Three spur gears carry tool rotation past a robot's tilt joint; this case holds them. Datum: wrist centre; x forward, y along the tilt axis, z up.

- Gears: 62 mm outside, y 88–108, at x 0, 58, 116.
- Bearings: 62 x 16 at y 47–63 for the outer two; 47 x 14 at y 71–85 for the idler.
- Mitre gears: on the outer two shafts, up to y 47. The first turns inside the robot's neck, which ends at y 60.
- Housing face y 62: M8 at x 123 and 143, z ±56; 8 mm dowels at x 146, z ±36; 72.2 mm bore round x 116.
- A seal's running ring, 72 bore, goes round x 0, y 47–62.
- Cover face y 112: M6 at (x, z) (−52, ±22), (−12, ±55), (48, ±56), (102, ±56); 6 mm dowels at (20, 56), (76, −56).
- Housing flange: x 155.

Peak 107 N·m; grease inside, IP67. 600 yearly.

Weight out here loads every joint behind it, so the case is aluminium A356. Sand casting gives the hollow shape at 600 a year; faces, seats and holes are milled.

Each mesh pushes with 107,000 / 29 = 3,700 N. The idler takes two such pushes, 7.4 kN, shared with its bearing in the cover. The floor is 23 mm thick to hold that seat.

Top, bottom and rear walls are 20 mm, since they carry the cover's threads and the long M8 holes. The front wall is only about 5: the gear's tips reach x 147 and the flange stands at 155.

Two 72 mm bosses reach in past the housing face, so each outer bearing sits close behind its mitre gear. The first carries the running ring. The second has a groove for a 2 mm O-ring in the housing's bore.

On the housing side one dowel enters a hole and the other a slot. The walls lean 1.2° so that the pattern draws.

The model, in CadQuery:

```python
"""Gear case."""

import math
import cadquery as cq

DRAFT = 1.2
TIGHT = 0.02
LEAD_IN = 0.8
PITCH = {6: 1}
CLEARANCE = {8: 9}
COUNTERBORE = {8: 15}
DOWEL_SLOT = 1  # longer than it is wide
DRILL_POINT = 140
BEARING = {"6204": (20, 47, 14), "6206": (30, 62, 16)}

MITRE_BACK = 47
IDLER_RADIUS = 29
CROSS_X = 4 * IDLER_RADIUS  # the third gear's axis, ahead of the tilt axis
HOUSING_SIDE_Y = 62
GEAR_CASE = [(-66, -66, 60), (154, -66, 10), (154, 66, 10), (-66, 66, 60)]  # (x, z)
GEAR_CASE_ROOM = [(-46, -46, 42), (149, -46, 12), (149, 46, 12), (-46, 46, 42)]
GEAR_CASE_Y = (HOUSING_SIDE_Y, 112)
GEAR_CASE_FLOOR = 85
SHAFT_WAY_RADIUS = 27
BEARING_BOSS, CROSS_BEARING_END = 36, MITRE_BACK + BEARING["6206"][2]  # the case reaches into neck and housing with a bearing behind each mitre gear
BOSS_GROOVE = (34.5, BEARING_BOSS, 52, 54.7)  # floor radius, face radius, start, end
GEAR_CASE_BOLTS = [(x, side * 56) for side in (-1, 1) for x in (143, 123)]
GEAR_CASE_PINS = [(146, side * 36) for side in (-1, 1)]
GEAR_COVER_BOLTS = [(x, side * z) for side in (-1, 1) for x, z in ((-52, 22), (-12, 55), (48, 56), (102, 56))]
GEAR_COVER_PINS = [(20, 56), (76, -56)]


def drafted(points, height):
    """An outline on the parting plane, drawn in by the draft toward the height."""
    corners = [(x, z) for x, z, _ in points]
    sketch = cq.Sketch().polygon(corners + corners[:1])
    for x, z, r in points:
        sketch = sketch.reset().vertices(cq.selectors.NearestToPointSelector((x, z, 0))).fillet(r)
    return (
        cq.Workplane("XZ", origin=(0, GEAR_CASE_Y[1], 0))
        .placeSketch(sketch.reset())
        .extrude(height, taper=DRAFT)
    )


def spun(profile, x=0, z=0):
    """Revolves an (r, y) profile about an axis along Y."""
    return (
        cq.Workplane("XY")
        .polyline(profile)
        .close()
        .revolve(360, (0, 0, 0), (0, 1, 0))
        .translate((x, 0, z))
    )


def point_length(d):
    return d / 2 / math.tan(math.radians(DRILL_POINT / 2))


case = drafted(GEAR_CASE, GEAR_CASE_Y[1] - GEAR_CASE_Y[0])
case = case.cut(drafted(GEAR_CASE_ROOM, GEAR_CASE_Y[1] - GEAR_CASE_FLOOR))

# For a sliding outer ring, with a relief behind what turns in it.
radius, width = BEARING["6204"][1] / 2, BEARING["6204"][2]
case = case.cut(spun([
    (0, GEAR_CASE_FLOOR),
    (radius + LEAD_IN, GEAR_CASE_FLOOR),
    (radius, GEAR_CASE_FLOOR - LEAD_IN),
    (radius, GEAR_CASE_FLOOR - width),
    (radius - 3, GEAR_CASE_FLOOR - width),
    (radius - 3, GEAR_CASE_FLOOR - width - 1),
    (0, GEAR_CASE_FLOOR - width - 1),
], CROSS_X / 2))

housed = (BEARING["6206"][1] - TIGHT) / 2  # the radius of the N7 seat that an outer ring is pressed into
boss = [
    (0, MITRE_BACK),
    (BEARING_BOSS - LEAD_IN, MITRE_BACK),
    (BEARING_BOSS, MITRE_BACK + LEAD_IN),
    (BEARING_BOSS, GEAR_CASE_Y[0]),
    (0, GEAR_CASE_Y[0]),
]
bore = [
    (0, MITRE_BACK),
    (housed + LEAD_IN, MITRE_BACK),
    (housed, MITRE_BACK + LEAD_IN),
    (housed, CROSS_BEARING_END),
    (SHAFT_WAY_RADIUS, CROSS_BEARING_END),
    (SHAFT_WAY_RADIUS, GEAR_CASE_FLOOR),
    (0, GEAR_CASE_FLOOR),
]
for x in (0, CROSS_X):
    case = case.union(spun(boss, x)).cut(spun(bore, x))

floor, face, start, end = BOSS_GROOVE
case = case.cut(spun([(floor, start), (face + 0.4, start), (face + 0.4, end), (floor, end)], CROSS_X))

# Bolts to the housing
case = (
    case.copyWorkplane(cq.Workplane("ZX", origin=(0, GEAR_CASE_Y[1], 0)))
    .pushPoints([(z, x) for x, z in GEAR_CASE_BOLTS])
    .cboreHole(CLEARANCE[8], COUNTERBORE[8], 10)
)

# Tapped holes and pins for the cover
top = GEAR_CASE_Y[1]
size, depth = 6, 13
drill_d, drill_depth = size - PITCH[size], depth + 3 * PITCH[size]
tap = spun([
    (0, top + 0.5),
    (size / 2, top + 0.5),
    (size / 2, top - depth),
    (drill_d / 2, top - depth),
    (drill_d / 2, top - drill_depth),
    (0, top - drill_depth - point_length(drill_d)),
])
for x, z in GEAR_COVER_BOLTS:
    case = case.cut(tap.translate((x, 0, z)))

pin = spun([(0, top + 0.5), (3, top + 0.5), (3, top - 8.5), (0, top - 8.5 - point_length(6))])
for x, z in GEAR_COVER_PINS:
    case = case.cut(pin.translate((x, 0, z)))

# A reamed hole and a slot. The slot points at the dowel that centres the piece, so that its own dowel only clocks it.
d, depth = 8, 11
(first_x, first_z), (second_x, second_z) = GEAR_CASE_PINS
case = case.cut(spun([
    (0, HOUSING_SIDE_Y - 0.5),
    (d / 2, HOUSING_SIDE_Y - 0.5),
    (d / 2, HOUSING_SIDE_Y + depth),
    (0, HOUSING_SIDE_Y + depth + point_length(d)),
], first_x, first_z))
case = case.cut(
    cq.Workplane("ZX", origin=(second_x, HOUSING_SIDE_Y, second_z))
    .slot2D(DOWEL_SLOT + d, d)
    .extrude(depth)
)

result = case
```
